A quadcopter's body needs a top plate that closes the electronics bay and carries the battery. Measured from the body's centre with the nose toward -y, it meets M3 standoffs at (±18, -102), (±27.5, ±33) and (±22, 104) mm. Four upright arms, 4 mm thick and 32° off the x axis, are screwed at (±16.2, ±35.4), pass up through it from 5 mm further out, and bring 44 N each in its plane. Cheeks with 6 × 1.6 mm tenons enter at (±11.8, -110); fins with equal tenons at (±28.5, 72.5) and (±28.5, 95), with M3 screws at (±28.5, 81). The nose mount's M3 screw at (0, -124.5) needs a thread that leaves the camera lens free below. A 50 mm wide pack is held by a 25 mm strap round the plate at y = 13. A 7 × 2.8 mm plug passes near (29, 58), a positioning plug near (0, -89) and a thin coax at (-3.2, -102.5). Yearly need: 200.

The plate covers open electronics, so I choose glass-epoxy, which insulates; 1.6 mm sheet is routed without tooling. The arms' 44 N gives only 9 MPa at a 3 mm screw.

The waist is 49 mm wide between y = -27 and 27, so the strap drops into it and can't creep past its ends. Behind it the plate widens to 76 mm, to give the fins a footing outside the pack.

Three windows save weight. The front one also passes the positioning plug. At the waist, 11.5 mm of sheet remains on each side of the middle window. The 8 mm hole clears the other plug, whose diagonal is 7.5 mm. A 4.2 mm hole in the nose takes a press-in nut that ends flush underneath, clear of the lens.

Arm and tenon slots have 0.3 mm of play for the sheet's tolerance. A slot 2.6 mm wide follows each wing's edge behind the fin.

The model, in CadQuery:

```python
"""Deck."""

import math
import cadquery as cq

MOTOR_X, MOTOR_Y, ARM_ANGLE = 118, 99, 32
PLATE_T = 1.6  # stock glass-epoxy sheet
ARM_T = 4
M3_CLEAR = 3.2
MORTISE_PLAY = 0.3
RELIEF_R = 1.1
NOSE = [(0, -131.5, 5), (24.5, -112, 54)]
DECK_OUTLINE = NOSE + [(24.5, -49, 2), (32.5, -36, 3), (32, -29, 3), (24.5, -27, 2), (24.5, 27, 2), (32, 29, 3), (33, 38, 10), (38, 56, 10), (37.5, 90, 30), (31, 114, 2), (25, 109, 4)]
NOSE_POST, WAIST_POST, TAIL_POST = (18, -102), (27.5, 33), (22, 104)
STANDOFFS = [(side * x, y) for x, y in (NOSE_POST, (WAIST_POST[0], -WAIST_POST[1]), WAIST_POST, TAIL_POST) for side in (1, -1)]
NOSE_SCREW_Y = -124.5
PRESS_NUT_HOLE = 4.2
DECK_WINDOWS = [(-73, 24, 48), (0, 26, 52), (73, 34, 54)]  # they save weight under nose mount and battery, and the first passes the GPS plug
WINDOW_R = 8
WING_SLOT, WING_SLOT_W = ((31, 101.5), (30, 105.5)), 2.6  # behind each fin, along the deck's edge
HARNESS_HOLE, HARNESS_HOLE_D = (29, 58), 8  # passes a four-way JST SH plug of 7 x 2.8
COAX_HOLE, COAX_HOLE_D = (-3.2, -102.5), 2.7
ROOT_SCREW_S = -120
NOTCH_S = -115
TENON_L = 6
ROTORS = [("front right", -1, -1, 1, 43), ("rear left", 1, 1, 1, 43), ("front left", 1, -1, -1, -154), ("rear right", -1, 1, -1, 167)]
CAMERA_W = 22
CHEEK_TENON_Y, CHEEK_TENON_L = -110, 6
FIN_X = 28.5
FIN_TENONS_Y = (72.5, 95)
FIN_SCREW_Y = 81


def polar(radius, angle):
    return radius * math.cos(math.radians(angle)), radius * math.sin(math.radians(angle))


def both_sides(half):
    """A whole outline from its left half."""
    return half + [(-x, y, r) for x, y, r in reversed(half) if x]


def rounded(corners):
    """A plate through corners of x, y and radius."""
    plate = cq.Workplane("XY").polyline([corner[:2] for corner in corners]).close().extrude(PLATE_T)
    for x, y, radius in corners:
        if radius:
            plate = plate.edges("|Z").edges(cq.selectors.NearestToPointSelector((x, y, PLATE_T / 2))).fillet(radius)
    return plate


def mortise(length, width):
    """The slot for a tenon or an arm. A wide one has dog-bones; a narrow one has a short cross slot at each end, with round ends beyond the tenon's corners."""
    length, width = length + MORTISE_PLAY, width + MORTISE_PLAY
    slot = cq.Workplane("XY").rect(length, width).extrude(PLATE_T)
    if width > 3 * RELIEF_R:
        inset = 0.68 * RELIEF_R
        return slot.rarray(length - 2 * inset, width - 2 * inset, 2, 2).circle(RELIEF_R).extrude(PLATE_T)
    return (
        slot.pushPoints([(x * (length / 2 - RELIEF_R), 0) for x in (1, -1)])
        .slot2D(width + 2 * RELIEF_R, 2 * RELIEF_R, 90)
        .extrude(PLATE_T)
    )


def slot_between(start, end, width):
    dx, dy = end[0] - start[0], end[1] - start[1]
    return (
        cq.Workplane("XY")
        .center((start[0] + end[0]) / 2, (start[1] + end[1]) / 2)
        .slot2D(math.hypot(dx, dy) + width, width, math.degrees(math.atan2(dy, dx)))
        .extrude(PLATE_T)
    )


ARMS = [
    cq.Location((side * MOTOR_X, end * MOTOR_Y, 0), (0, 0, 1), math.degrees(math.atan2(end * polar(1, ARM_ANGLE)[1], side * polar(1, ARM_ANGLE)[0])))
    for _, side, end, _, _ in ROTORS
]
ROOTS = [(arm * cq.Location((ROOT_SCREW_S, 0, 0))).toTuple()[0][:2] for arm in ARMS]
CHEEK_X = (CAMERA_W + PLATE_T) / 2


def body_plate(outline, windows):
    """The outline with standoff holes, the arms' notches and screws, the cheeks' slots, and windows along the middle."""
    plate = rounded(both_sides(outline))
    plate = plate.pushPoints(STANDOFFS + ROOTS).circle(M3_CLEAR / 2).cutBlind(PLATE_T)
    notch = mortise(40, ARM_T).val()
    for arm in ARMS:
        plate = plate.cut(cq.Workplane(obj=notch.moved(arm * cq.Location((NOTCH_S + 20, 0, 0)))))
    cheek_slot = mortise(CHEEK_TENON_L, PLATE_T).rotate((0, 0, 0), (0, 0, 1), 90)
    for x in (CHEEK_X, -CHEEK_X):
        plate = plate.cut(cheek_slot.translate((x, CHEEK_TENON_Y, 0)))
    for y, width, length in windows:
        window = cq.Workplane("XY").box(width, length, PLATE_T, centered=(True, True, False)).edges("|Z").fillet(WINDOW_R)
        plate = plate.cut(window.translate((0, y, 0)))
    return plate


deck = (
    body_plate(DECK_OUTLINE, DECK_WINDOWS)
    .pushPoints([(0, NOSE_SCREW_Y)]).circle(PRESS_NUT_HOLE / 2).cutBlind(PLATE_T)
    .pushPoints([HARNESS_HOLE]).circle(HARNESS_HOLE_D / 2).cutBlind(PLATE_T)
    .pushPoints([COAX_HOLE]).circle(COAX_HOLE_D / 2).cutBlind(PLATE_T)
    .pushPoints([(FIN_X, FIN_SCREW_Y), (-FIN_X, FIN_SCREW_Y)]).circle(M3_CLEAR / 2).cutBlind(PLATE_T)
)
fin_slot = mortise(TENON_L, PLATE_T).rotate((0, 0, 0), (0, 0, 1), 90)
for side in (1, -1):
    for y in FIN_TENONS_Y:
        deck = deck.cut(fin_slot.translate((side * FIN_X, y, 0)))
    deck = deck.cut(slot_between(*[(side * x, y) for x, y in WING_SLOT], WING_SLOT_W))

result = deck
```
